A small camera quadcopter has a white body shell whose flat waist must be hidden by a contrasting roof piece. Design that piece. Datum: body centreline x = 0, nose toward −y, ground z = 0.

- The shell's roof lies at z 44 in the middle. Its side walls at the waist stand at x ±18.5 and end at z 36; cover them between y 0 and 9. Below them the lower frame's rim reaches up to z 36 and out to x ±19.6.
- Two seats on the centreline, at y 2 and y 17, have their faces at z 44.5. Each is 2.1 mm thick, with a 2 mm hole for a 1.7 x 6 mm tapping screw from below.
- In front, a raised nose plate ends along (±2.4, −6.8), (±11, 13.4), (±12.1, 6.5), (±21.2, −1.8).
- Behind, raised shoulders run along (±17.6, 9), (±18, 18), (±6.6, 38). Two tail fins start at y 37.7, from x ±6 to ±9.4, and between them the shell ends at y 38.5.
- The lines of plate and shoulders are taken at z 34, 2 mm below the shell's edge; from there up the plate's walls lean in by 1 degree and the shoulders' by 0.6.
- Nothing above z 60.
- Outdoor use, handled at every flight; light weight matters.
- 60,000 a year.

The piece carries only handling loads, so it is a 1 mm skin in ABS, injection moulded. Its outline follows the nose plate and the shoulders with roughly 0.25 to 0.6 mm of gap at the roof, so the three read as one surface.

Two posts hang from the roof to the seats at z 44.5. They are 3.6 mm across with a 1.35 mm pilot, which leaves 1.1 mm of wall. A 6 mm screw through a 2.1 mm seat bites 3.9 mm, and the rear post's pilot is 4.4 mm deep, so the screw never bottoms. In the front post, where the roof is higher, that depth would leave 2.7 mm of solid plastic above the pilot, or 3.2 mm with the ridge, and a sink mark in the roof. The front pilot is therefore 6 mm deep, which leaves 1.1 mm, or 1.6 mm with the ridge. No screw shows from outside.

At the waist two flaps drop to z 36.1, 0.1 mm above the lower frame's rim and just clear of the side walls. They cover the walls and keep the roof from rocking about the line of its screws, which both lie on the centreline. The flaps have 0.6 degrees of draft and nothing is undercut, so the tool needs no slides. The roof is faceted, with panels and ridges raised by 0.5 mm as decoration.

CAD program (build123d, mm):

```python
"""Canopy."""

import math
from build123d import *

WALL = 1.0
DRAFT = 1.0
RIM = 36
CANOPY_X = (0, 7, 13, 21)
CANOPY_ROOF = [(-9, 52.7, 51.2, 49, 45.4), (8, 51, 49.3, 47.4, 43.8), (20, 49.6, 47.8, 46.2, 43.8), (39, 46, 44.4, 43.2, 41)]
CANOPY = [(2.3, -6.7), (11.1, 13.9), (12.2, 6.6), (19.6, -0.15), (19.6, 8.85), (17.5, 8.85), (17.95, 18), (6.9, 37.2), (5, 37.2), (4, 38.2)]
PANEL = [(7, 8.8), (10.6, 16), (14.5, 17), (16.2, 18.5), (7, 34.6), (5.4, 34.6), (6.4, 26.2), (3.3, 23.7)]
RIDGES = [[(0.4, -4), (1.6, 9), (0.5, 19)], [(0.5, 20.5), (1.4, 24), (0.4, 35)]]
FEATHERS = [[(1.7, -3), (2.7, -3), (5, 5), (5, 14), (4, 14), (2.9, 9)], [(2.2, 25), (3.4, 25.6), (4.8, 28), (4, 36), (3, 36)]]
RELIEF = 0.5
CANOPY_SCREWS = (2, 17)
CANOPY_PILOTS = (6, 4.4)  # deeper in front, where the roof is higher, to leave no thick plastic under it
CANOPY_SEAT = 44.5
SMALL, LARGE, CROSS = (1.4, 5), (1.7, 6), (1.2, 6)
PILOT = {SMALL: 1.1, LARGE: 1.35, CROSS: 1}
BOSS = {SMALL: 3, LARGE: 3.6}


def slope(degrees):
    return math.tan(math.radians(degrees))


def flipped(corners, sx=-1, sy=1):
    return [(sx * x, sy * y, *rest) for x, y, *rest in corners][::sx * sy]


def both(half):
    return [*half, *flipped(half)]


def patch(x0, x1, y0, y1, r=0):
    return [(x0, y0, r), (x1, y0, r), (x1, y1, r), (x0, y1, r)]


def oblong(w, y0, y1, r=0):
    return patch(-w / 2, w / 2, y0, y1, r)


def outline(corners, z=0, inset=0):
    """A closed wire of lines and corner arcs at height z, moved inward by inset."""
    points = [Vector(c[0], c[1], z) for c in corners]
    turns = []
    for k, corner in enumerate(corners):
        a, b = (points[k] - points[k - 1]).normalized(), (points[(k + 1) % len(points)] - points[k]).normalized()
        left = math.copysign(1, a.cross(b).Z)
        half = math.acos(max(-1, min(1, a.dot(b)))) / 2
        inward = Vector(-a.Y - b.Y, a.X + b.X).normalized()
        tip = points[k] + inward * (inset / math.cos(half))
        r = max(corner[2] - left * inset, 0.15) if any(corner[2:]) else 0
        turns.append((tip - a * r * math.tan(half), tip + inward * left * r * (1 / math.cos(half) - 1), tip + b * r * math.tan(half), r))
    edges = []
    for k, (start, middle, end, r) in enumerate(turns):
        edges.append(Edge.make_line(turns[k - 1][2], start))
        if r:
            edges.append(Edge.make_three_point_arc(start, middle, end))
    return Wire(edges)


def drafted(corners, z0, z1, inset=0, draft=DRAFT):
    """A prism that has the outline at z0 and narrows toward z1."""
    return Solid.make_loft([outline(corners, z0, inset), outline(corners, z1, inset + abs(z1 - z0) * slope(draft))], ruled=True)


def prism(corners, z0, z1, inset=0):
    return Solid.extrude(Face(outline(corners, z0, inset)), (0, 0, z1 - z0))


def post(x, y, d, z0, z1, draft=0.6):
    """A round boss that is d across at z0 and grows toward z1."""
    plane, height = Plane((x, y, z0), x_dir=(1, 0, 0), z_dir=(0, 0, z1 - z0)), abs(z1 - z0)
    return Solid.make_cone(d / 2, d / 2 + height * slope(draft), height, plane) if draft else Solid.make_cylinder(d / 2, height, plane)


def hole(x, y, d, z0, z1):
    return post(x, y, d, z0, z1, 0)


def crown(xs, rows, drop=0, facets=False):
    """All that lies under a surface lofted through rows of heights, the same on both sides."""
    wires = []
    for y, *heights in rows:
        half = [Vector(x, y, z - drop) for x, z in zip(xs, heights)]
        top = [Vector(-p.X, y, p.Z) for p in half[:0:-1]] + half
        foot = [top[-1], Vector(xs[-1], y, 20), Vector(-xs[-1], y, 20), top[0]]
        ridge = [Edge.make_line(a, b) for a, b in zip(top, top[1:])] if facets else [Edge.make_spline(top, parameters=[p.X for p in top])]
        wires.append(Wire([*ridge, *(Edge.make_line(a, b) for a, b in zip(foot, foot[1:]))]))
    return Solid.make_loft(wires, ruled=facets)


def canopy_room(depth):
    """What lies under the canopy, depth below its skin."""
    between_flaps = drafted(oblong(2 * (CANOPY[3][0] - depth), -8.8, 38.8), RIM - 1, 56, -0.03, 0.6)
    return between_flaps & crown(CANOPY_X, CANOPY_ROOF, depth * 1.08, facets=True)


with BuildPart() as part:
    add(drafted(both(CANOPY), RIM + 0.1, 56, draft=0.6) & crown(CANOPY_X, CANOPY_ROOF, facets=True))
    raised = crown(CANOPY_X, CANOPY_ROOF, -RELIEF, facets=True)
    add([prism(relief, 42, 56) & raised for relief in (PANEL, flipped(PANEL), *FEATHERS, *map(flipped, FEATHERS), *map(both, RIDGES))])
    add(canopy_room(WALL), mode=Mode.SUBTRACT)
    add([post(0, y, BOSS[LARGE], CANOPY_SEAT, 54) & canopy_room(WALL / 2) for y in CANOPY_SCREWS])
    add([hole(0, y, PILOT[LARGE], CANOPY_SEAT, CANOPY_SEAT + depth) for y, depth in zip(CANOPY_SCREWS, CANOPY_PILOTS)], mode=Mode.SUBTRACT)

result = part.part
```
